This is the upper half of a toy robot's missile launcher, which tilts on the robot's shoulder. Datum: the tilt axis at the launcher's middle; X forward, Y toward the robot, Z up. The halves meet at Z 0.

- Shoulder: closes round a 17.25 mm bore, Y 18.2 to 22.1. A 14 × 2 mm rubber ring gives friction. Behind it, ahead of X 10.3, a stop at Z +11.8 must limit upward tilt to 30 degrees.
- Striker: its 3 mm thick neck passes the outer wall at Y -18, from X 9–18 back by 22 mm. Its arm must stop at X 19. A finger slide rides outside.
- Spring: 9 mm across, 5.9 N, rear end at X -44.
- Missile: 9.6 mm, with a cross-shaped shank of 1.1 mm ribs. No pencil or refill may reach the striker. The muzzle's wall is at least 1.58 mm.
- Tail fin: tang 14 × 2.2 mm, at X -39.8.
- 50,000 a year.

Splitting the launcher at its middle lets striker, spring and missile guides lie open during assembly. I mould this half in ABS with 1.5 mm walls, and three bosses take screws from below.

Half of the pivot is part of it: 17 mm across, with a groove 14 mm in diameter. The ring's 2 mm cord then has 1.6 mm of room and is squeezed by a fifth. A 20 mm flange behind the shoulder's wall keeps the pod on, and a lug on it, reaching 16.5 mm out, meets the stop.

The neck's slot opens at the seam, so the striker is simply laid in. A rib at X 19 is the buffer that ends its stroke. A low rail outside guides the finger slide; a slide in the mould forms the wall under it.

Two cradles hold the upper half of a cross-shaped opening, which stops pencils, and refills that come straight in. If both ended at Y ±7, though, a 3 mm refill pushed in at a slant of about 15 degrees would slip through the 6.3 mm between front cradle and buffer, and reach the striker's arm. So two wings, 0.8 mm thick at the seam, carry the front cradle at X 20 on to the side walls at Y ±16.5. I ask the lower half's designer for the same wings, since the gap would be open there too. The front wall is padded from inside to 1.8 mm round the 10.1 mm muzzle. A slot in the tail takes the fin's tang.

CAD program (build123d, mm):

```python
"""Right pod top."""

from functools import cache
from math import radians, tan
from build123d import *

DRAFT = 1
FINE_DRAFT = 0.6
WALL = 1.5
RIB = 1.2
CORNER_R, ROOT_R = 0.6, 0.4  # inside corners between walls, and at the roots of ribs and bosses
PLAY = 0.25
CEMENT = 0.1
LEAD_IN = 0.3
END_PLAY = 0.2
PILOT_HOLE, CLEAR_HOLE, BOSS_D, WELL_D, WELL_TUBE_D = 2.1, 2.9, 5.5, 5.4, 8.4
SPIGOT, WELL_FLOOR = 1.5, 1.8
POD_GAP = 2.6
POD_HALF_W, POD_HALF_H, POD_FACET = 18, 26.3, 4.6
POD_TAIL, POD_REAR, POD_GROOVE, POD_FRONT, TAIL_HALF_W, TAIL_HALF_H, BAND_STEP = -45.5, -38, 29.5, 43, 13, 15.5, 0.5
TRACK_HALF, TRACK_W, TRACK_H, TRACK_SPAN = 9.3, 2, 0.5, (-37.5, 19.5)
TAIL_BEAD_X, TAIL_BEAD_HALF, TAIL_BEAD_D = -42, 7, 1.4
SLIDER_TRAVEL = 22
FIN_ROOT = (-39.8, 26)
TANG_W = 14
TANG_T = 2.2
TANG_L = 9
PIVOT_D = 17
PIVOT_BORE = 9
PIVOT_FLANGE_D = 20
PIVOT_FLANGE_T = 3.4
PIVOT_LUG = (16.5, 4)
RING_D = 14
RING_GROOVE_W = 2.6
POD_SCREWS = [(-24, 10.2), (35, -9.6), (35, 9.6)]
MISSILE_D = 9.6
MISSILE_SPAN = (-10, 49)
MISSILE_FIN_T = 1.1
MUZZLE_T, MUZZLE_HALF = 1.8, (5.8, 6.8)  # the wall round the muzzle: ISO 8124-1 allows a hole that takes a finger only in 1.58 or more
CRADLE_X, CRADLE_HALF, RAIL_GAP = (9, 20), 7, 5.3
NECK_X = (9, 18)
NECK_T = 3
STRIKER_T = 2.6
ARM_END = 19
BUFFER_T = 3
SPRING_D = 9


def lean(depth, taper=DRAFT):
    """How far a drafted wall moves over its depth."""
    return abs(depth) * tan(radians(taper))


HEAD_DEPTH = SPIGOT + WELL_FLOOR
PIVOT_FLANGE_Y = POD_HALF_W + POD_GAP + WALL + END_PLAY
RING_Y = (POD_HALF_W + PIVOT_FLANGE_Y) / 2
SPRING_SEAT = (POD_TAIL + WALL, MISSILE_SPAN[0] - STRIKER_T)


def disc(d, *spots):
    with BuildSketch() as sketch:
        with Locations(*(spots or [(0, 0)])):
            Circle(d / 2)
    return sketch.sketch


def outline(*corners, r=0, inset=0):
    """A polygon; a corner's third number is its radius."""
    with BuildSketch() as sketch:
        Polygon(*[corner[:2] for corner in corners], align=None)
        for x, y, *own in corners:
            if radius := own[0] if own else r:
                fillet(sketch.vertices().sort_by_distance((x, y, 0))[0], radius)
        if inset:
            offset(amount=-inset, kind=Kind.INTERSECTION)
    return sketch.sketch


def slab(x0, x1, y0, y1, r=0):
    return outline((x0, y0), (x1, y0), (x1, y1), (x0, y1), r=r)


def tile(width, height, at=(0, 0), r=0):
    return slab(at[0] - width / 2, at[0] + width / 2, at[1] - height / 2, at[1] + height / 2, r)


def both_sides(*corners):
    """Corners of the right half, followed by their mirror images."""
    return [*corners, *[(-x, *rest) for x, *rest in reversed(corners)]]


def pad(sketch, start, end, taper=DRAFT, on=Plane.XY, mode=Mode.ADD):
    """Extrudes a sketch from one level to another; it narrows by the taper on the way."""
    for face in sketch.faces():
        with BuildPart(mode=Mode.PRIVATE) as feature:
            extrude(face, amount=end - start, dir=(0, 0, 1))
            if taper:
                draft(feature.faces().filter_by(Axis.Z, reverse=True), Plane.XY, taper if end > start else -taper)
        add(on.offset(start).location * feature.part, mode=mode)


def pocket(sketch, start, end, taper=DRAFT, on=Plane.XY):
    pad(sketch, start, end, taper, on, Mode.SUBTRACT)


def trim(sketch, start, end, taper=0, on=Plane.XY):
    pad(sketch, start, end, taper, on, Mode.INTERSECT)


def post(d, spots, tip, root, on=Plane.XY, mode=Mode.ADD):
    """Round posts, d across at their tips and wider toward their roots."""
    pad(disc(d + 2 * lean(root - tip, FINE_DRAFT), *spots), root, tip, FINE_DRAFT, on, mode)


def cored(d, spots, floor, mouth, on=Plane.XY):
    """Drafted holes, d across at their floors."""
    post(d, spots, floor, mouth, on, Mode.SUBTRACT)


def bore(d, spots, start, end, on=Plane.XY):
    pocket(disc(d, *spots), start, end, 0, on)


def turned(profile, on=Plane.XY, mode=Mode.ADD):
    """Revolves a sketch of (radius, level) about the plane's normal."""
    revolve((on.location * Plane.XZ.location * profile).faces(), Axis(on.origin, on.z_dir), mode=mode)


def lead_in(d, spots, mouth, way, on=Plane.XY):
    """A chamfer at the mouth of each hole; way is the sign of the hole's direction."""
    pocket(disc(d + 2 * LEAD_IN, *spots), mouth, mouth + way * 2 * LEAD_IN, 45, on)


def screw_well(spots, face, outside, on=Plane.XY):
    """Cuts the socket for the mating boss, the clearance hole and the well for the head."""
    way = 1 if outside > face else -1
    seat = face + way * HEAD_DEPTH
    bore(BOSS_D + PLAY, spots, face, face + way * SPIGOT, on)
    bore(CLEAR_HOLE, spots, face, seat, on)
    cored(WELL_D, spots, seat, outside, on)


def socket(d, spots, mouth, floor, taper=0, on=Plane.XY):
    """Holes with a lead-in, d across at their mouths."""
    pocket(disc(d, *spots), mouth, floor, taper, on)
    lead_in(d, spots, mouth, 1 if floor > mouth else -1, on)


def pilot_hole(spots, mouth, floor, d=PILOT_HOLE, on=Plane.XY):
    """For tapping screws: d across half way down the thread."""
    socket(d + CEMENT, spots, mouth, floor, FINE_DRAFT, on)


def sharp_edges(part, inside=False):
    """The edges at which two faces of a part meet in an outside corner, or in an inside one."""
    sides = {}
    for face in part.faces():
        for edge in face.edges():
            sides.setdefault(edge, []).append(face.normal_at(edge @ 0.5))
    kinks = [(edge, normals[0] - normals[-1]) for edge, normals in sides.items() if normals[0].get_angle(normals[-1]) > 10]
    return ShapeList(edge for edge, across in kinks if part.is_inside(edge @ 0.5 + across.normalized() * 0.02) == inside)


def round_room(room, mouth, radius=CORNER_R, pull=Axis.Z):
    """Rounds the edges of a room, which become its piece's inside corners; those at the level of its mouth stay."""
    fillet([edge for edge in sharp_edges(room.part) if abs(edge.center().dot(pull.direction) - mouth) > radius], radius)


def pod_section(half_w, half_h, facet):
    """The upper half of a section across the barrel."""
    return outline(*both_sides((half_w, 0), (half_w - lean(half_h - facet), half_h - facet), (half_w - lean(half_h - facet) - facet, half_h)))


@cache
def pod_form(inset=0):
    """The upper half of a pod as a solid, or the room that lies so far inside its skin."""
    half_w, half_h, facet, notch = POD_HALF_W - inset, POD_HALF_H - inset, POD_FACET - 0.6 * inset, 1.1
    rows = [(POD_TAIL + inset, POD_HALF_W - TAIL_HALF_W, POD_HALF_H - TAIL_HALF_H), (POD_REAR + inset / 2, 0, 0)]
    if inset:
        rows += [(POD_GROOVE - 3, 0, 0), (POD_GROOVE - 1, BAND_STEP + 0.2, BAND_STEP + 0.2), (POD_FRONT - inset, BAND_STEP + 0.2, BAND_STEP + 0.2)]
    else:
        rows += [(POD_GROOVE - notch, 0, 0), (POD_GROOVE, notch, notch), (POD_GROOVE + notch, BAND_STEP, BAND_STEP), (POD_FRONT - 1, BAND_STEP, BAND_STEP), (POD_FRONT, BAND_STEP + 1, BAND_STEP + 1)]
    with BuildPart() as form:
        loft([Plane.YZ.offset(x) * pod_section(half_w - in_w, half_h - in_h, facet) for x, in_w, in_h in rows], ruled=True)
        trim(slab(POD_TAIL + inset, POD_FRONT - inset, -POD_HALF_H, POD_HALF_H), 0, POD_HALF_H + 1, DRAFT)
    return form.part


def pivot_profile():
    """The pivot, with the friction ring's groove and the flange: (radius, level along Y)."""
    inner, radius, flange_r, end, half = PIVOT_BORE / 2, PIVOT_D / 2, PIVOT_FLANGE_D / 2, PIVOT_FLANGE_Y + PIVOT_FLANGE_T, RING_GROOVE_W / 2
    groove = [(radius, RING_Y - half - 0.05), (RING_D / 2, RING_Y - half + 0.05), (RING_D / 2, RING_Y + half - 0.05), (radius, RING_Y + half + 0.05)]
    flange = [(radius, PIVOT_FLANGE_Y), (flange_r - LEAD_IN, PIVOT_FLANGE_Y + 0.08), (flange_r, PIVOT_FLANGE_Y + 0.5), (flange_r, end - 0.15), (inner, end)]
    return outline((inner, POD_HALF_W - 1), (radius, POD_HALF_W - 1), *groove, *flange)


ACROSS = Plane((0, 0, 0), x_dir=(0, 0, -1), z_dir=(0, 1, 0))


def track_rail():
    """Section of one of the two rails on which the slider runs: (across, up)."""
    foot, crest = 0.5 - POD_HALF_W, lean(TRACK_HALF) - POD_HALF_W - TRACK_H
    return outline((foot, TRACK_HALF - TRACK_W * 0.7), (crest, TRACK_HALF - TRACK_W / 4), (crest, TRACK_HALF + TRACK_W / 4), (foot, TRACK_HALF + TRACK_W * 0.7))


def key_slots():
    """The cross in the cradles, which lets the missile's shank through, but no rod of 2 mm or more."""
    span, width = MISSILE_D + PLAY, MISSILE_FIN_T + PLAY
    with BuildSketch() as cross:
        Rectangle(span, width)
        add(outline(*both_sides((width / 2 + lean(span / 2, FINE_DRAFT), 0), (width / 2, span / 2))))
    return cross.sketch


def muzzle_pad():
    """Section of the pad that thickens the front wall from inside, where the muzzle goes through it."""
    (crest, foot), face_x, wall_x = MUZZLE_HALF, POD_FRONT - MUZZLE_T, POD_FRONT - WALL + CEMENT
    return outline((face_x, -crest), (wall_x, -foot), (wall_x, foot), (face_x, crest))


def neck_slot():
    return slab(NECK_X[0] - SLIDER_TRAVEL, NECK_X[1] + LEAD_IN, -NECK_T / 2 - END_PLAY, NECK_T / 2 + END_PLAY)


def tang_slot():
    return tile(TANG_T + CEMENT, TANG_W + CEMENT, (FIN_ROOT[0], 0))


@cache
def pod_half(upper):
    """Drawn as an upper half of the right pod; the lower half is its mirror image, with wells in place of bosses."""
    deep, rail = POD_HALF_H, (POD_TAIL, MISSILE_SPAN[0] + 5)
    bead_y = POD_HALF_W - (POD_HALF_W - TAIL_HALF_W) * (TAIL_BEAD_X - POD_REAR) / (POD_TAIL - POD_REAR)
    with BuildPart() as half:
        add(pod_form())
        pad(track_rail(), *TRACK_SPAN, 0, Plane.YZ)
        pad(disc(TAIL_BEAD_D, (TAIL_BEAD_X, 0.4 - bead_y)), 0, TAIL_BEAD_HALF)
        # The room inside, less what stands in it
        with BuildPart(mode=Mode.SUBTRACT) as room:
            add(pod_form(WALL))
            round_room(room, 0)
            post(BOSS_D if upper else WELL_TUBE_D, POD_SCREWS, 0, deep, mode=Mode.SUBTRACT)
            pad(slab(ARM_END, ARM_END + BUFFER_T, -POD_HALF_W, WALL + STRIKER_T + 0.6 - POD_HALF_W), 0, deep, -FINE_DRAFT, mode=Mode.SUBTRACT)
            pad(slab(POD_REAR + 2.5, rail[1], -RIB / 2 + 0.1, RIB / 2 - 0.1), RAIL_GAP, deep, -FINE_DRAFT, mode=Mode.SUBTRACT)
            for x in CRADLE_X:
                pad(tile(RIB - 0.2, 2 * CRADLE_HALF, (x, 0)), 0, deep, -FINE_DRAFT, mode=Mode.SUBTRACT)
            pad(slab(POD_TAIL, SPRING_SEAT[0] + 2.5, SPRING_D / 2 + 0.4, SPRING_D / 2 + 0.4 + RIB), 0, deep, -FINE_DRAFT, mode=Mode.SUBTRACT)
            pad(slab(POD_TAIL, SPRING_SEAT[0] + 2.5, -SPRING_D / 2 - 0.4, -SPRING_D / 2 - 0.4 - RIB), 0, deep, -FINE_DRAFT, mode=Mode.SUBTRACT)
            round_room(room, 0, ROOT_R)
            pad(muzzle_pad(), 0, deep, -DRAFT, mode=Mode.SUBTRACT)
            # Thinner wings carry the front cradle on to the side walls, so that no slanted refill slips past it
            pad(tile(RIB - 0.4, 2 * POD_HALF_W, (CRADLE_X[1], 0)), 0, deep, -FINE_DRAFT, mode=Mode.SUBTRACT)
        with BuildPart():
            turned(pivot_profile(), ACROSS)
            pad(slab(PIVOT_D / 2, PIVOT_LUG[0], PIVOT_FLANGE_Y + 2 * END_PLAY, PIVOT_FLANGE_Y + PIVOT_FLANGE_T - END_PLAY), 0, PIVOT_LUG[1], FINE_DRAFT)
            split(bisect_by=Plane.XY)
        bore(PIVOT_BORE, [(0, 0)], POD_HALF_W - 2 * WALL, PIVOT_FLANGE_Y, ACROSS)
        bore(MISSILE_D + 2 * PLAY, [(0, 0)], POD_GROOVE, POD_FRONT, Plane.YZ)
        pocket(key_slots(), CRADLE_X[0] - 2, CRADLE_X[1] + 2, 0, Plane.YZ)
        pocket(neck_slot(), POD_HALF_W - 2 * WALL, POD_HALF_W, 0, Plane.XZ)
        pocket(tang_slot(), FIN_ROOT[1] - TANG_L, deep + 1, 0)
        if upper:
            pad(disc(BOSS_D, *POD_SCREWS), 0, -SPIGOT, 0)
            pilot_hole(POD_SCREWS, -SPIGOT, deep - 2 * WALL - 1.4)
        else:
            screw_well(POD_SCREWS, 0, deep)
    return half.part


result = pod_half(True)
```
